A yellow marker light closes the outer end of each arm of a drone. This part holds its board and lens in the tube. Datum: the tube's end face.

- Tube: 34.9 mm outside, 31.9 mm bore. A clamp round it, 41 mm across underneath, ends flush with it; the joint between them should be covered.
- One M4 set screw comes in from the side, 6 mm inside the tube, and reaches to 13.5 mm from the axis.
- Light board: 28 mm across, 1.6 mm thick, with two M2.5 × 5 screws at ±10 mm; 0.7 W.
- Lens: 33.9 mm across, bonded in. Its hollow clears the board.
- A thin two-core lead arrives along the tube's middle.
- The light may be turned to any angle when fitted.
- Rain and vibration; 360 a year.

All but the two board screws is round, so the holder is turned from 6061-T6 bar, which also carries off the board's heat.

A 31.6 mm spigot, 12 mm long, slides into the tube. Halfway along it a groove 4.1 mm wide takes the set screw's tip. Being a full ring, it holds the light at any angle. It is cut to 27 mm diameter, where the screw ends, and leaves a 2 mm wall round the hollow inside.

The 42 mm rim covers the tube's end and its joint with the clamp. A recess in it, 34 mm across and 2 mm deep, centres the lens for bonding.

The floor is 4 mm thick, enough for the 3.4 mm of M2.5 thread that reaches past the board. A 10 mm hole in its middle passes the lead. Behind it the spigot is bored to 23 mm to save mass.

CAD program (CadQuery, mm):

```python
"""Light holder."""

import cadquery as cq

TUBE_D, TUBE_WALL = 34.925, 1.5
KEY_HOLE = 4.1  # width of the groove for the M4 set screw's tip
LIGHT_D, LIGHT_RIM, LIGHT_FLOOR, LIGHT_SPIGOT, LIGHT_HOLLOW, LIGHT_WAY = 42, 4, 2, 12, (23, 10), 10
LIGHT_GROOVE_D = 27
GLOBE_D = 34
LED_SCREW_X = 10

LIGHT_SPIGOT_D = TUBE_D - 2 * TUBE_WALL - 0.3
LED_SCREWS = [(-LED_SCREW_X, 0), (LED_SCREW_X, 0)]

rim, spigot, hollow, floor = LIGHT_D / 2, LIGHT_SPIGOT_D / 2, LIGHT_HOLLOW[0] / 2, LIGHT_HOLLOW[1] - LIGHT_SPIGOT
holder = (
    cq.Workplane("XZ")
    .polyline([(hollow, -LIGHT_SPIGOT), (spigot - 0.5, -LIGHT_SPIGOT), (spigot, 0.5 - LIGHT_SPIGOT), (spigot, 0), (rim, 0), (rim, LIGHT_RIM - 1), (rim - 1, LIGHT_RIM),
               (GLOBE_D / 2, LIGHT_RIM), (GLOBE_D / 2, LIGHT_FLOOR), (LIGHT_WAY / 2, LIGHT_FLOOR), (LIGHT_WAY / 2, floor), (hollow, floor)])
    .close()
    .revolve(360, (0, 0, 0), (0, 1, 0))
)
groove = (
    cq.Workplane("XY", origin=(0, 0, -LIGHT_SPIGOT / 2))
    .circle(rim)
    .circle(LIGHT_GROOVE_D / 2)
    .extrude(KEY_HOLE / 2, both=True)
)
holder = (
    holder.cut(groove)
    .copyWorkplane(cq.Workplane("XY", origin=(0, 0, LIGHT_FLOOR)))
    .pushPoints(LED_SCREWS)
    .hole(2.5, LIGHT_FLOOR - floor)  # M2.5
)

result = holder
```
